The patient's thigh lies across two of these supports in a machine that bends the knee. They also tie the machine's two thigh bars into one frame.

Positions are from the middle between the bars, at the height of their centrelines.

- The bars are 25 mm deep (z = ±12.5), with outer faces at y = ±80. The support joins those faces.
- The two supports stand 86 mm apart along the bars, centre to centre.
- Thighs are around 160 mm across and must not roll sideways.
- The thigh weighs 85 N. If the patient shifts, one support may take all of it.
- Nothing may reach beyond y = ±100, where the other leg lies.
- It touches clothing and skin, so it has no sharp corners and wipes clean.
- Twenty a year.

A thigh needs a hollow to lie in, and the bars need a stiff tie. One bent strip of 3 × 38 mm stainless 304 does both. Seen from the end it is an M: two legs outside the bars, two shoulders, and a hollow between.

The hollow has a radius of 80 mm, to suit a 160 mm thigh. It is 28 mm deep, enough to stop rolling. The shoulders are 53 mm above the bars' centrelines. The legs run down to the bars' lower edges, which gives 22 mm of height to weld along above their rounded corners.

With the whole 85 N at mid-span on 163 mm, taken as freely supported, the stress is 85 × 163 / 4 / 56 = 62 MPa, under a third of yield.

The strip is laser cut, and its edges are rounded while it is still flat. Legs and shoulders are bent on the brake with 4 mm radii, and the hollow is rolled. The seams are cleaned after welding.

Square edges, and square corners at the ends of the legs, can hurt skin. So all the strip's edges are rounded to 1 mm, and those four corners to 3 mm.

CAD program (build123d, mm):

```python
"""Cradle."""

from math import atan2, degrees, radians, tan
from build123d import *

BAR_W = 25
BAR_T = 5
THIGH_Y = 77.5
CRADLE_W = 38
CRADLE_T = 3
CRADLE_TOP = 53
CRADLE_SHOULDER, CRADLE_SLOPE, CRADLE_HOLLOW, CRADLE_R = 62, 45, 80, 4
CRADLE_CORNER, CRADLE_EDGE = 3, 1  # rounding of the legs' corners, and of all the strip's edges
PX = (1, 0, 0)


def bends(corners, t):
    """The straights and bends of a strip whose middle line has these corners (a, b, inside radius).
    A straight is (start, end); a bend is (centre, start, angle, inside radius), to the left if the angle is positive."""
    points = [Vector(*c[:2]) for c in corners]
    straights, turns, start = [], [], points[0]
    for before, here, after, corner in zip(points, points[1:], points[2:], corners[1:]):
        come, go = (here - before).normalized(), (after - here).normalized()
        angle, radius = degrees(atan2(come.cross(go).Z, come.dot(go))), corner[2] + t / 2
        setback = radius * tan(radians(abs(angle)) / 2)
        entry = here - come * setback
        if turns and (entry - start).length < 1e-6:
            turns[-1] = (*turns[-1][:2], turns[-1][2] + angle, corner[2])
        else:
            straights.append((start, entry))
            turns.append((entry + come.rotate(Axis.Z, 90 if angle > 0 else -90) * radius, entry, angle, corner[2]))
        start = here + go * setback
    return [*straights, (start, points[-1])], turns


def strip(plane, corners, t):
    """The section of a bent strip."""
    straights, turns = bends(corners, t)
    across = [(q - p).normalized().rotate(Axis.Z, 90) * (t / 2) for p, q in straights]
    with BuildSketch(plane) as section:
        with BuildLine():
            for side in (-1, 1):
                for (p, q), n in zip(straights, across):
                    Line(p + n * side, q + n * side)
                for (centre, entry, angle, _), n in zip(turns, across):
                    ThreePointArc(*[centre + (entry + n * side - centre).rotate(Axis.Z, angle * k / 2) for k in range(3)])
            for end, n in ((straights[0][0], across[0]), (straights[-1][1], across[-1])):
                Line(end - n, end + n)
        make_face()
    return section.sketch


def mirrored(half):
    return [(-c[0], *c[1:]) for c in half[::-1] if c[0]] + half


CRADLE_Y, CRADLE_Z = THIGH_Y + (BAR_T + CRADLE_T) / 2, CRADLE_TOP - CRADLE_T / 2
CRADLE_LINE = mirrored([(0, CRADLE_Z - CRADLE_SHOULDER * tan(radians(CRADLE_SLOPE)), CRADLE_HOLLOW), (CRADLE_SHOULDER, CRADLE_Z, CRADLE_R), (CRADLE_Y, CRADLE_Z, CRADLE_R), (CRADLE_Y, -BAR_W / 2)])

with BuildPart() as cradle:
    extrude(strip(Plane.YZ, CRADLE_LINE, CRADLE_T), CRADLE_W / 2, dir=PX, both=True)
    fillet(cradle.edges().filter_by(Axis.Y).group_by(Axis.Z)[0], CRADLE_CORNER)
    # From the legs' ends this rounding runs on round the corners and along the whole strip
    fillet(cradle.edges().filter_by(Axis.X).group_by(Axis.Z)[0], CRADLE_EDGE)

result = cradle.part
```
